A thin rod curls the fingertip of a robot hand by pushing on a small metal lever. This part is the pivot between the two.

- Lever: 2 mm thick, lying flat on the wooden fingertip, so nothing may stand out behind it.
- Rod: 1.2 mm thick, with a 4 mm hole. It runs 0.35 mm off the lever's face and must turn freely and stay on.
- Load: 14 N along the rod, either way.
- The next finger passes close by, so nothing may stand more than 3 mm off the lever's outer face.
- The joint is made once and need not come apart. The rod is released at its other end.
- Dry, indoors, many slow movements; four pieces a year.

With 3 mm of room, a screw and washer would be tight, so I use a shoulder rivet. It stands only 2.2 mm off the lever.

The journal is 3.95 mm across in the rod's 4 mm hole and 1.7 mm long. The rod takes 1.2 mm of that, which leaves 0.5 mm for it to float sideways, so small errors between the rod's two ends can't bind it. A head 5.5 mm across and 0.5 mm thick keeps the rod on.

A 2.3 mm spigot goes through the lever and is peened into a 3.5 mm countersink, flush with the wood. The shoulder of the journal bears on the lever, so riveting can't pinch the rod.

Brass C260 is ductile enough to peen and runs well against the rod. The 14 N gives 14 / 4.15 = 3.4 MPa of shear in the spigot.

The part in CadQuery (millimetres):

```python
"""Tip post."""

import cadquery as cq

RIVET_D, RIVET_HEAD = 2.3, 3.5  # a spigot, peened flush into its countersink
SHEET = 2
PIVOT_D = 4
PIVOT_PLAY = 0.05
TIP_POST, TIP_POST_HEAD = 1.7, (5.5, 0.5)  # a shoulder rivet, on which the rod floats


def rivet():
    """A spigot through the sheet under z = 0, with its head in the far face."""
    r, head = RIVET_D / 2, RIVET_HEAD / 2
    return (
        cq.Workplane("XZ")
        .polyline([(0, 0), (0, -SHEET), (head, -SHEET), (r, head - r - SHEET), (r, 0)])
        .close()
        .revolve(360, (0, 0), (0, 1))
    )


# Rivets the rod to the tip lever, and leaves it free to turn
result = (
    cq.Workplane("XY")
    .circle((PIVOT_D - PIVOT_PLAY) / 2)
    .extrude(TIP_POST)
    .faces(">Z")
    .workplane()
    .circle(TIP_POST_HEAD[0] / 2)
    .extrude(TIP_POST_HEAD[1])
    .union(rivet())
)
```
